The rear castors of a floor jack swivel on a ball thrust bearing, 30 × 47 × 11 mm. This part seats the bearing's lower race on the castor fork and turns with it.

Datum is the top face of the fork's crown, which is 4 mm thick with a 20.3 mm hole, 54 mm long but only 36 mm wide with rounded edges. The kingpin is fixed to the chassis and passes down the middle; its journal is 15.92 mm. A circlip on it, 4.7 mm below the datum, keeps the fork from dropping off when the jack is lifted. The kingpin's bearing flange has its underside 14.5 mm above the datum. A bracket lip leaves 27 mm of radius round the axis.

The wheel stands 12 mm off the axis and carries up to 4.5 kN. Grit and water come off the floor. Two per jack, 4,000 a year.

The race is wider than the crown, so the crown alone cannot seat it. I turn a cup from S235, which welds readily to the pressed fork, and paint it with the fork.

Its floor is 3.5 mm thick and gives the 47 mm race a full flat seat. The recess is 47.2 mm across, so it centres the race. The wall rises to 10.5 mm, 0.5 short of the upper race: it shields the balls and holds their grease without rubbing. At 50 mm outside, the cup passes the bracket's lip with 2 mm to spare, also at its rim, where the lip only begins to bend into the bracket's top.

Below the floor a 20 mm hub drops through the crown's hole and locates the cup for welding. It is 4.5 mm long, so it stands 0.5 mm below the crown, and the circlip runs against the turned hub, not the pressed plate. The 16 mm bore runs 8 mm through floor and hub, and takes the side load on the journal.

CAD program (FreeCAD, mm):

```python
"""Race cup."""

import FreeCAD as App
import Part
from FreeCAD import Vector

END_PLAY = 0.5
CROWN_T = 4
THRUST_D = 47
THRUST_H = 11
RACE_T = 3.5
CUP_D, CUP_FLOOR, CUP_HUB_D, JOURNAL_D = 50, 3.5, 20, 16
CUP_HUB_L = CROWN_T + END_PLAY
CUP_H = CUP_FLOOR + THRUST_H - RACE_T - 0.5

body = Part.makeCylinder(CUP_D / 2, CUP_H)
hub = Part.makeCylinder(CUP_HUB_D / 2, CUP_HUB_L, Vector(0, 0, -CUP_HUB_L))
pocket = Part.makeCylinder(
    (THRUST_D + 0.2) / 2, CUP_H - CUP_FLOOR, Vector(0, 0, CUP_FLOOR)
)
bore = Part.makeCylinder(
    JOURNAL_D / 2, CUP_HUB_L + CUP_H, Vector(0, 0, -CUP_HUB_L)
)

cup = body.fuse(hub).cut(pocket).cut(bore).removeSplitter()

result = cup
Part.show(result)
```
